- A small rover wheel turns round its own gearmotor. This part is fixed to the fork, holds the motor and carries the wheel's large bearing.
- Positions along the axle from the wheel's middle:
  - fork plate's face at -52, with three M3 clearance holes on a 45 mm circle and a 26 mm hole for the motor's tail;
  - bearing 50 x 65 x 7 from -36.5 to -29.5, to be stopped on the fork's side;
  - gearhead's face at +2: 32 mm across, pilot 19 x 2, four M3 threads on a 26 mm circle;
  - a turning coupling, 16 mm across, from +9.
- The wheel's bore beyond the bearing is 60 mm.
- Worst load: 220 N on the bearing, with the whole rover on this wheel; motor torque 4.5 N m.
- Dry sand. Two a year.

Motor, bearing and fork share one axis, so a single part turned from 6061 bar keeps them in line.

The 36 mm bore is open at the fork's end, so the gearmotor slides in with 2 mm round it. It meets a 4 mm floor with a 19 mm pilot hole and four 3.4 mm holes. The floor ends at +6, which leaves 3 mm for screw heads; they stand outside the coupling's 16 mm.

At the fork the tube is 54 mm across. That gives a 9 mm wall for three M3 threads, 9 mm deep, and a 2 mm shoulder that stops the bearing's inner ring. The bearing sits only 19 mm from the plate, so 220 N makes just 4.2 N m there. The journal is 50.01 mm for a light press fit.

Past the bearing only the motor's torque remains. The tube drops to 39 mm with a 1.5 mm wall, and sees 1.4 MPa.

The part in CadQuery (millimetres):

```python
"""Motor tube."""

import cadquery as cq

CLEAR = {3: 3.4, 4: 4.5, 5: 5.5}
BEARING_FLANGES = {"686": (15, 1.1)}  # diameter and width, on the outer ring
LEAD_IN, TIGHT = 0.4, 0.01  # TIGHT: the interference of a bearing's rings (k5, M7), halved on journals under 10
GEARHEAD_PCD = 26
GEARHEAD_PILOT = 19
BELLY_TUBE_PCD = 45
BELLY_GEARHEAD_X = 2
FORK_HALF = 52
BELLY_BEARING_Z = (-36.5, FORK_HALF - BEARING_FLANGES["686"][1])  # where the 50 x 65 x 7 bearing starts, and where a small flanged bearing (686) starts in the fork's other plate; this part uses only the first

bottom, shoulder, top = -FORK_HALF, BELLY_BEARING_Z[0], BELLY_GEARHEAD_X + 4
seat = (50 + TIGHT) / 2
pilot = GEARHEAD_PILOT / 2

# One side of the turned profile; each outside corner that has room is broken.
section = [
    (27 - LEAD_IN, bottom),
    (27, bottom + LEAD_IN),
    (27, shoulder - LEAD_IN),
    (27 - LEAD_IN, shoulder),
    (seat, shoulder),
    (seat, -28 - LEAD_IN),
    (seat - LEAD_IN, -28),
    (19.5, -28),
    (19.5, top - LEAD_IN),
    (19.5 - LEAD_IN, top),
    (pilot + LEAD_IN, top),
    (pilot, top - LEAD_IN),
    (pilot, BELLY_GEARHEAD_X + LEAD_IN),
    (pilot + LEAD_IN, BELLY_GEARHEAD_X),
    (18, BELLY_GEARHEAD_X),
    (18, bottom + LEAD_IN),
    (18 + LEAD_IN, bottom),
]
tube = cq.Workplane("XZ").polyline(section).close().revolve(360, (0, 0, 0), (0, 1, 0))

gearhead_holes = (
    cq.Workplane("XY", origin=(0, 0, top))
    .polarArray(GEARHEAD_PCD / 2, 45, 360, 4)
    .circle(CLEAR[3] / 2)
    .extrude(-4)
)
tube_holes = (
    cq.Workplane("XY", origin=(0, 0, bottom))
    .polarArray(BELLY_TUBE_PCD / 2, 90, 360, 3)
    .circle(3 / 2)
    .extrude(9)
)

result = tube.cut(gearhead_holes).cut(tube_holes)
```
